Electric actuators lift the brushes and the drying beam of a floor scrubber. Three of the actuators' eyes sit in forks, and each must be joined to its fork so that it can turn.

1. Fork: two plates 4.76 mm thick, inner faces 10.5 mm either side of the middle, holes 6.4 mm; in one fork they are slots of that width.
2. Eye: 20 mm wide, centred in the fork, hole 6.4 mm.
3. The eye rocks at each lift, in one fork through almost 20°.
4. Lifting pulls with 1,040 N. A stalled actuator can reach 2,000 N.
5. The joint is splashed with dirty water and detergent.
6. A fitter must be able to take it apart with hand tools, and it may not work loose from shaking.

Three are used in a machine, 1,500 a year.

A plain pin with a clip at each end can be taken out from either side and has no thread to shake loose. I turn and grind it from stainless 304, because it is wet and can't be painted where it rocks.

It is 6.1 mm thick, so it slides into the 6.4 mm holes. The grooves are 5 mm in diameter and 0.8 mm wide, for 0.7 mm E-clips. They begin 16.06 mm from the middle, which leaves 0.8 mm between each clip and the fork. With 2.8 mm beyond each groove, chamfer included, the pin is 39.3 mm long.

Shear is small: 2,000 N / (2 × 29.2 mm²) = 34 MPa. Bending decides. With the load spread evenly over the eye, lifting gives 520 N × 7.9 mm / 22.3 mm³ = 184 MPa, just under the roughly 205 MPa yield of soft 304. A stall would give about 350 MPa on the same sum. The eye really bears nearer its edges, which lowers this, but a stall test has to show that the pin stays straight.

CAD program (CadQuery, mm):

```python
"""Eye pin."""

import cadquery as cq

MEDIUM = 4.76
FORK_Y = 10.5
CLIPS = {12: (23, 1.3), 9: (18.5, 1.1), 5: (11, 0.7)}  # DIN 6799 by groove: outside, thickness
CLIP_PLAY = 0.1
PIN_END_PLAY = 0.8
EYE_PIN_D = 6.1
EYE_PIN_HALF = FORK_Y + MEDIUM + PIN_END_PLAY


def grooved_pin(d, half, groove):
    """A pin with an E-clip's groove half from its middle each way."""
    r, width = d / 2, CLIPS[groove][1] + CLIP_PLAY
    end = [
        (r, half),
        (groove / 2, half),
        (groove / 2, half + width),
        (r, half + width),
        (r, half + width + 2.2),
        (r - 0.6, half + width + 2.8),
        (0, half + width + 2.8),
    ]
    return (
        cq.Workplane("XZ")
        .polyline([*end, *((u, -v) for u, v in reversed(end))])
        .close()
        .revolve(360, (0, 0), (0, 1))
    )


result = grooved_pin(EYE_PIN_D, EYE_PIN_HALF, 5)
```
